- Lowest plate of an indoor robot; carries casters, battery, suspension and deck. Datum: robot's centre, front is -y; top face 73 mm above the floor.
- Standoffs, M6 from below: (±158,-112), (±158,93), (±102,197).
- Suspension posts, 9 mm pilots 2.5 long: (±107,±36).
- Caster plates 60 square, M5 on 46 square: (±118,±160); wheels trail 20. Worst caster load 190 N.
- Lidar, M3 on 43 square: (0,-185). Its hood, 3.5 mm screws: (±55,-190).
- Skirt spacers, M4: (±36,-140), (±74,108).
- Sensor holders, M3 from above: (±126.2,189), (±117.7,175.4).
- Passing through: 160 mm tyres, x 127.5 to 172.5, axle at y=0, 80 high, ±10 travel; axle caps 30 × 40 at (±107,0); 5 mm leads dipping at (±74,0); 25 mm pipes at (100,-64), (100,88).
- 25 mm strap round a battery from y=-130 to 170. Its tray, 1.5 mm steel, 131 wide, y=-133 to 216, is spot-welded on top of the plate.
- Skirt inside: 371 × 467, corners R84 front, R74 rear.
- Wet floors. 40 a year.

Everything meets this plate on one level, so it stays flat: 3 mm S235, laser cut, 350 × 440 with R80 corners, then powder coated once the battery's tray is welded on, as the coat would stop the spot welds. The post holes, caster holes and M3 threads are plugged for the coat: 0.08 mm of powder on its wall would leave a 9 mm hole at 8.84, too tight for the pilots.

The strength question is a caster beside its nearest front standoff, 62 mm away, with its wheel up to 20 mm farther off. Taken as a cantilever only as wide as the caster plate, 190 N × 82 mm over 90 mm³ gives 173 MPa, under the steel's 235.

Three millimetres hold fewer than four M5 threads, so the caster holes are 6.4 mm for clinch nuts. The lightly loaded M3 sensor holders are tapped straight into the plate. The 9 mm post holes are reamed, since they set the suspension's alignment.

The wheel openings are 166 long, which leaves 3 mm at each end of the tyre. The caps get 2.5 mm on either side. A 24 mm wide notch with R8 corners runs in to x = 67, so the dipping leads meet no edge. Slots 28 × 4 just beyond the battery's ends take the strap.

CAD program (CadQuery, mm):

```python
"""Base pan."""

import math
import cadquery as cq

PLAN = (190, -238, 238, 88, 78)  # half width, front, rear, front and rear corner radius
BOWS = (900, 1800, 1200)  # radii of the front, the sides and the rear
PAN, PAN_Z, PAN_TOP = (350, 440, 80), 70, 73
TRACK = 300
GUIDE_X = 107
GUIDE_Y = 36
SPIGOT_D = 9
CAP = (30, 40, 20)
STANDOFFS = [(s * x, y) for x, y in ((158, -112), (158, 93), (102, 197)) for s in (1, -1)]
GUIDES = [(s * GUIDE_X, s * y) for s in (1, -1) for y in (-GUIDE_Y, GUIDE_Y)]
CASTERS = [(x, y) for y in (-160, 160) for x in (118, -118)]
CASTER_PITCH = 46
CASTER_BOLTS = [(x + a * CASTER_PITCH / 2, y + b * CASTER_PITCH / 2) for x, y in CASTERS for a in (-1, 1) for b in (-1, 1)]
SKIRT_SPACERS = [(s * x, y) for x, y in ((36, -140), (74, 108)) for s in (1, -1)]
CLIFF_SPLAY = 32
CLIFF_INSET = (54, 24)
HOLDER_SCREWS = [(0, -14), (0, -30)]
LEAD_NOTCH = (67, 24, 8)
LIDAR_Y, LIDAR_PITCH, LINER_SCREWS = -185, 43, [(-55, -190), (55, -190)]
BATTERY = (125, 300, 110)
BATTERY_Y = 20
STRAP = (25, 1.2)
BATTERY_FRONT, BATTERY_REAR = BATTERY_Y - BATTERY[1] / 2, BATTERY_Y + BATTERY[1] / 2
STRAP_SLOTS = [(0, BATTERY_FRONT - 6), (0, BATTERY_REAR + 6)]
WASTE = (100, -64)
WASTE_PIPE = 25
DRAIN = (100, 88)
CLEAR = {2: 2.4, 3: 3.4, 4: 4.5, 5: 5.5, 6: 6.6}
CLINCH_HOLE = {3: 4.2, 4: 5.4, 5: 6.4, 6: 8.7}


def slab(w, h, r, points=((0, 0),)):
    return (
        cq.Workplane("XY", origin=(0, 0, PAN_Z))
        .pushPoints(points)
        .rect(w, h)
        .extrude(PAN_TOP - PAN_Z)
        .edges("|Z")
        .fillet(r)
    )


def grid(w, h, at=(0, 0)):
    return [(at[0] + a * w / 2, at[1] + b * h / 2) for a in (-1, 1) for b in (-1, 1)]


def rear_corner():
    """Centre of the rear corner on +x of the bowed outline."""
    half, _, rear, _, r = PLAN
    _, side_bow, rear_bow = BOWS
    side, centre = cq.Vector(half - side_bow, 0), cq.Vector(0, rear - rear_bow)
    span, u = (centre - side).Length, (centre - side).normalized()
    run = ((side_bow - r) ** 2 - (rear_bow - r) ** 2 + span ** 2) / (2 * span)
    return side + u * run + cq.Vector(-u.y, u.x) * math.sqrt((side_bow - r) ** 2 - run ** 2)


def under_cliff(side, x, y):
    """A point on the floor under a rear cliff sensor's seat; y points out along its beam."""
    centre, splay = rear_corner(), math.radians(CLIFF_SPLAY)
    out = PLAN[4] - CLIFF_INSET[1] + y
    return (
        side * centre.x + out * side * math.sin(splay) + x * math.cos(splay),
        centre.y + out * math.cos(splay) - x * side * math.sin(splay),
    )


CLIFF_TAPPED = [under_cliff(s, *screw) for s in (1, -1) for screw in HOLDER_SCREWS]

inner, width, r = LEAD_NOTCH
pan = (
    slab(*PAN)
    .cut(slab(120, 166, 6, [(s * (TRACK / 2 + 32), 0) for s in (1, -1)]))
    .cut(slab(80, CAP[1] + 5, 3, [(s * (GUIDE_X + 15), 0) for s in (1, -1)]))
    .cut(slab(GUIDE_X - inner, width, r, [(s * (GUIDE_X + inner) / 2, 0) for s in (1, -1)]))  # the lead dips into it at full droop
    .cut(slab(STRAP[0] + 3, 4, 1.5, STRAP_SLOTS))
)
for d, points in (
    (CLEAR[6], STANDOFFS),
    (SPIGOT_D, GUIDES),
    (CLINCH_HOLE[5], CASTER_BOLTS),
    (CLEAR[4], SKIRT_SPACERS),
    (3.9, LINER_SCREWS),
    (3, CLIFF_TAPPED),
    (CLEAR[3], grid(LIDAR_PITCH, LIDAR_PITCH, (0, LIDAR_Y))),
    (WASTE_PIPE + 2, [WASTE, DRAIN]),
):
    pan = pan.faces(">Z").workplane(origin=(0, 0, PAN_TOP)).pushPoints(points).hole(d)

result = pan
```
